We need the member that ties the two side frames of a small tracked carrier together, low in its hull. Take the middle of the floor's upper face as datum. The frames' inner faces stand 256.8 mm to either side at a height of 20 mm and lean in by 12° toward the top. The battery tray rests on the member at a height of 40 mm.

Two of the three members in each machine also anchor the batteries: an M8 rod comes down at 152 mm on either side, through a nut that stands on the member, and ends at a height of 24 mm. A pair of batteries weighs 29 kg. The real load comes from the wheels: a hard bump on one turns its frame with up to 370 N m, and one member may have to take it alone. Floor and frames are weldable steel. 150 a year.

The load is bending from the ends, and the height between floor and tray is 40 mm, so a 40 mm square tube with a 3 mm wall fills it exactly. It is S235, sawn from stock with both ends mitred at 12° to lie flat on the frames: 522 mm long underneath, 505 mm on top. It is then welded in.

A 9 mm hole in the top wall at each 152 mm position lets the rod's end pass below its nut. The section is weakest there: 370 N m over about 3,900 mm³ gives 95 MPa, against a yield of 235 MPa. The bottom wall stays whole.

The third member has no rods but gets the same holes. That keeps one part for all three places, and the holes vent the tube once the welds have closed its ends.

The part in CadQuery (millimetres):

```python
"""Cross member.

The origin is the middle of the tube, 20 mm above the floor's upper face. DECK_Z, BELLY_Z, TRAY_Z and the z of half_width are heights above the ground.
"""

import math
import cadquery as cq

HULL_T = 3
CLEAR = {3: 3.4, 4: 4.5, 5: 5.5, 6: 6.6, 8: 9, 10: 11}  # clearance holes
CAMBER = 12
SIN, COS = math.sin(math.radians(CAMBER)), math.cos(math.radians(CAMBER))
DECK_Z, BELLY_Z, DECK_HALF = 500, 138, 198
WALL_T, FRAME_T = 3, 10
FRAME_U = -WALL_T - FRAME_T  # inner face of the side frame
CROSS = 40
CROSS_WALL = 3
CROSS_R = 6
TRAY_Z = BELLY_Z + HULL_T + CROSS
TIE_X = 152
SIDES = (1, -1)  # left, right


def half_width(z):
    """The outside of a leaning wall at height z."""
    return DECK_HALF + (DECK_Z - z) * SIN / COS


def drill(body, places, d, depth=12):
    """Round holes centred on the given places, depth long in all: from the tube's top face they go through the top wall only."""
    return body.cut(cq.Workplane("XY").pushPoints(places).circle(d / 2).extrude(depth / 2, both=True))


def square_tube(length, size, wall, r):
    bore = size - 2 * wall
    inside = cq.Workplane("XY").box(length, bore, bore).edges("|X").fillet(r - wall)
    return cq.Workplane("XY").box(length, size, size).edges("|X").fillet(r).cut(inside)


CROSS_HALF = half_width(TRAY_Z - CROSS / 2) + FRAME_U / COS
LEAN = CROSS * SIN / COS  # the ends' lean over a height of CROSS

between_frames = (
    cq.Workplane("XZ")
    .polyline([
        (-CROSS_HALF - LEAN, -CROSS),
        (CROSS_HALF + LEAN, -CROSS),
        (CROSS_HALF - LEAN, CROSS),
        (-CROSS_HALF + LEAN, CROSS),
    ])
    .close()
    .extrude(CROSS, both=True)
)

member = square_tube(2 * (CROSS_HALF + CROSS), CROSS, CROSS_WALL, CROSS_R).intersect(between_frames)
member = drill(member, [(side * TIE_X, 0, CROSS / 2) for side in SIDES], CLEAR[8])  # under the tie rods' nuts; they also vent the tube

result = member
```
